- A wheel that spins on top of a vibrating toy. A child can load it with 4 mm axles to change the shake. Its teeth should mesh with the building system's gears: module 1.5, 20° pressure angle.
- Datum: the flange it stands on, 9.8 mm across.
- Axle: 4.25 mm at z 0, tapering to 4.00 at z 9, with a flat on +y 1.73 to 1.60 mm from the axis. On -y it has a notch 0.4 mm deep from z 7.5 to 9.1.
- Above: a weight from z 12.7 up, which turns with the wheel and reaches 20 mm out.
- Below: a lead whose top lies at z -1.4 and which passes as far as 35 mm out.
- Around: free to 40 mm from the axis.
- Speed: 2,950 to 3,800 rpm in use, 5,500 at most. It must not climb off.
- Pushed on by hand. 20,000 a year.

PP gives a tough, light wheel with a tongue that can bend often. It has 42 teeth of module 1.5, so it measures 66 mm over the tips. The mould is fed at the hub so that the wheel comes out round.

The rim is 4.7 mm thick, and its underside sits 1.7 mm above the hub's, which leaves about 3 mm over the lead. Inside the rim a 1.3 mm web with six ribs saves weight. Between the ribs, 22.5 mm from the axis, are six bosses with holes for 4 mm axles.

Plain holes in the web would not hold an axle safely, for they would be only 1.3 mm deep. At 3,800 rpm a steel axle 20 mm long, 2 g, pulls outward with 7 N. If it stood up from the web, it would lever on the hole's edges with nearly 60 MPa, and PP yields at about 30. It could be thrown out, and if it were pushed too far down it would strike the lead. So each hole has a boss 7 mm across, from the rim's underside up to the hub's top. The boss's bore is 2 mm wide in the lowest 1.3 mm, to stop the axle, 3.92 mm in the next 1.3 mm, to grip it, and 4.05 mm above that, to guide it. Even at 5,500 rpm the axle then leans on the boss's mouth with only 26 N, which is about 5 MPa over 1.3 mm of its depth. This holds for axles of 20 mm at most, which the instructions must say. At 22 mm from the axis, an axle beside the tip of the weight above would touch it, for both would come to 20 mm. At 22.5 mm it clears the weight by 0.5 mm.

The hub is 9 mm high for a long hold on the axle, and a flat in its bore takes the drive. The bore is loose at the mouth and tight only at the top, where a slot frees a tongue 0.85 mm thick. The tongue's barb clicks into the axle's notch, so the wheel stays down without a separate clip.

The model, in build123d:

```python
"""Gear wheel."""

import math
from build123d import *

AXLE_D = 4
PRESS = 0.08  # interference on the diameter of the holes for extra axles
HAND_PRESS = 0.03  # the same for the hub on its axle, where a shoulder and a barb locate it
TAPER = 0.8  # of the rotor's axle and of the sockets, so that they draw
BARB = 0.35
LEAD_IN = 0.3
DRAFT = 0.5  # the rim's outside and the tongue's slot
WALL_DRAFT = 1
RIB_T = 1.3
ADAPTER_Z = 164.5
SPOOL_H = 4.8
WHEEL_FLAT = 1.6
AXLE_EASE = 0.07  # the bore clears the axle at its mouth and grips at the top, where the slotted hub gives
HUB_Z = ADAPTER_Z + SPOOL_H
HUB_D, HUB_H, HUB_R = 9.5, 9, 2
TONGUE_L, TONGUE_T, TONGUE_ARC, TONGUE_GAP, TONGUE_GAP_ARC = 6.5, 0.85, 50, 1, 110  # a tongue in the hub clicks into a notch in the axle and keeps the wheel down
NOTCH_L, NOTCH_PLAY = 1.6, 0.1
MODULE, TEETH, PRESSURE_ANGLE = 1.5, 42, 20
WHEEL_UP, WHEEL_T = 1.7, 4.7  # the rim's underside over the hub's, and its thickness
WHEEL_RIM, WHEEL_WEB, SPOKES, WHEEL_HOLES_AT = 2, 1.3, 6, 22.5  # an axle in a hole clears the weight above by 0.5
BOSS_D, STOP_D, GUIDE_D = 7, 2, 4.05  # the bosses for extra axles, and the narrow and wide ends of their bores
BASE = (Align.CENTER, Align.CENTER, Align.MIN)


def lean(height, degrees):
    return height * math.tan(math.radians(degrees))


def turned(*outline):
    """A solid of revolution about z from (radius, z) corners."""
    with BuildPart() as solid:
        with BuildSketch(Plane.XZ):
            Polygon(*dict.fromkeys(outline), align=None)
        revolve(axis=Axis.Z)
    return solid.part


def sector(r, degrees, toward):
    """A slice of a disc, so many degrees wide, about the direction toward."""
    ends = [Vector(r, 0).rotate(Axis.Z, toward + k * degrees / 2) for k in (-1, 0, 1)]
    with BuildSketch() as piece:
        with BuildLine():
            ThreePointArc(*ends)
            Polyline(ends[2], (0, 0), ends[0])
        make_face()
    return piece.sketch


def axle_outline(flat, z, grow=0):
    """The rotor's tapered axle at height z over the floor, with its flat on the +y side."""
    grow += lean(HUB_Z + HUB_H - z, TAPER)
    with BuildSketch() as outline:
        Circle(AXLE_D / 2 + grow)
        with Locations((0, flat + grow)):
            Rectangle(2 * AXLE_D, AXLE_D, align=(Align.CENTER, Align.MIN), mode=Mode.SUBTRACT)
    return outline.sketch


def axle_socket(flat, start, length, step=0):
    """The push-fit bore, from z = 0 up, of a piece that sits on the axle at height start."""
    rows = ((0, AXLE_EASE + LEAD_IN), (LEAD_IN, AXLE_EASE), (length, 0))
    with BuildPart() as bore:
        loft([Plane.XY.offset(z) * axle_outline(flat, start + z, grow - step - HAND_PRESS / 2) for z, grow in rows], ruled=True)
    return bore.part


def tooth_outline(inset):
    """One involute tooth on the +x axis, reaching into the rim."""
    pitch = MODULE * TEETH / 2
    base = pitch * math.cos(math.radians(PRESSURE_ANGLE))
    involute = lambda r: math.tan(math.acos(base / r)) - math.acos(base / r)
    half_angle = lambda r: math.degrees(math.pi / (2 * TEETH) + involute(pitch) - involute(r) - 1.2 * inset / r)
    flank = [Vector(r, 0).rotate(Axis.Z, half_angle(r)) for r in (pitch - 1.25 * MODULE, pitch, pitch + MODULE - inset)]
    other = [Vector(p.X, -p.Y) for p in flank]
    sunk = Vector(WHEEL_RIM / 2, 0)
    with BuildSketch() as tooth:
        with BuildLine():
            ThreePointArc(*other)
            Line(other[2], flank[2])
            ThreePointArc(*flank[::-1])
            Polyline(flank[0], flank[0] - sunk, other[0] - sunk, other[0])
        make_face()
    return tooth.sketch


def tongue_gap():
    """The slot in the hub's top that frees its tongue, on the -y side."""
    back = AXLE_D / 2 + TONGUE_T
    with BuildPart() as gap:
        with BuildSketch(Plane.XY.offset(HUB_H)):
            add(sector(back + TONGUE_GAP, TONGUE_GAP_ARC, -90))
            add(sector(back, TONGUE_ARC, -90), mode=Mode.SUBTRACT)
            Circle(AXLE_D / 4, mode=Mode.SUBTRACT)
        extrude(amount=-TONGUE_L, taper=DRAFT)
    return gap.part


def axle_boss():
    """A boss for an extra axle, from the rim's underside to the hub's top. It narrows both ways from the web, so that it draws."""
    r, web_top = BOSS_D / 2, WHEEL_UP + WHEEL_T
    return turned((0, WHEEL_UP), (r - 0.1, WHEEL_UP), (r, web_top - WHEEL_WEB), (r, web_top), (r - 0.1, HUB_H), (0, HUB_H))


def axle_boss_bore():
    """The boss's bore, from below: a narrow end that stops the axle, a short grip, and a guide."""
    stop, grip, guide = STOP_D / 2, (AXLE_D - PRESS) / 2, GUIDE_D / 2
    foot = WHEEL_UP + WHEEL_WEB  # the axle stands here
    return turned((0, 0), (stop, 0), (stop, foot), (grip, foot), (grip, foot + WHEEL_WEB), (guide, foot + WHEEL_WEB + LEAD_IN), (guide, HUB_H), (0, HUB_H))


root = MODULE * (TEETH / 2 - 1.25)
under, recess = Plane.XY.offset(WHEEL_UP), WHEEL_T - WHEEL_WEB
with BuildPart() as tooth:
    loft([under * tooth_outline(0), under.offset(WHEEL_T) * tooth_outline(lean(WHEEL_T, WALL_DRAFT))], ruled=True)
with BuildPart() as wheel:
    with Locations(under):
        Cone(root, root - lean(WHEEL_T, DRAFT), WHEEL_T, align=BASE)
        Cone(root - WHEEL_RIM, root - WHEEL_RIM - lean(recess, 2 * WALL_DRAFT), recess, align=BASE, mode=Mode.SUBTRACT)
    with PolarLocations(0, TEETH):
        add(tooth.part)
    for k in range(SPOKES // 2):  # ribs under the web
        with BuildSketch(under.offset(recess)):
            Rectangle(2 * root - WHEEL_RIM, RIB_T, rotation=k * 360 / SPOKES)
        extrude(amount=-recess, taper=WALL_DRAFT)
    with BuildPart() as hub:
        add(turned((0, 0), (HUB_D / 2 - 0.1, 0), (HUB_D / 2, WHEEL_UP + recess), (HUB_D / 2, WHEEL_UP + WHEEL_T), (HUB_D / 2 - 0.1, HUB_H), (0, HUB_H)))
        fillet(hub.edges().sort_by(Axis.Z)[-1], HUB_R / 2)
    with PolarLocations(WHEEL_HOLES_AT, SPOKES, 180 / SPOKES):  # for the kit's axles as extra weights
        add(axle_boss())
        add(axle_boss_bore(), mode=Mode.SUBTRACT)
    add(axle_socket(WHEEL_FLAT, HUB_Z, HUB_H), mode=Mode.SUBTRACT)
    with BuildSketch(Plane.YZ):  # the tongue's barb
        with Locations((-AXLE_D / 2, HUB_H)):
            Polygon((-BARB, 0), (-BARB, NOTCH_PLAY - NOTCH_L), (BARB, -LEAD_IN), (BARB, 0), align=None)
    extrude(amount=TONGUE_GAP, both=True)
    add(tongue_gap(), mode=Mode.SUBTRACT)

result = wheel.part
```
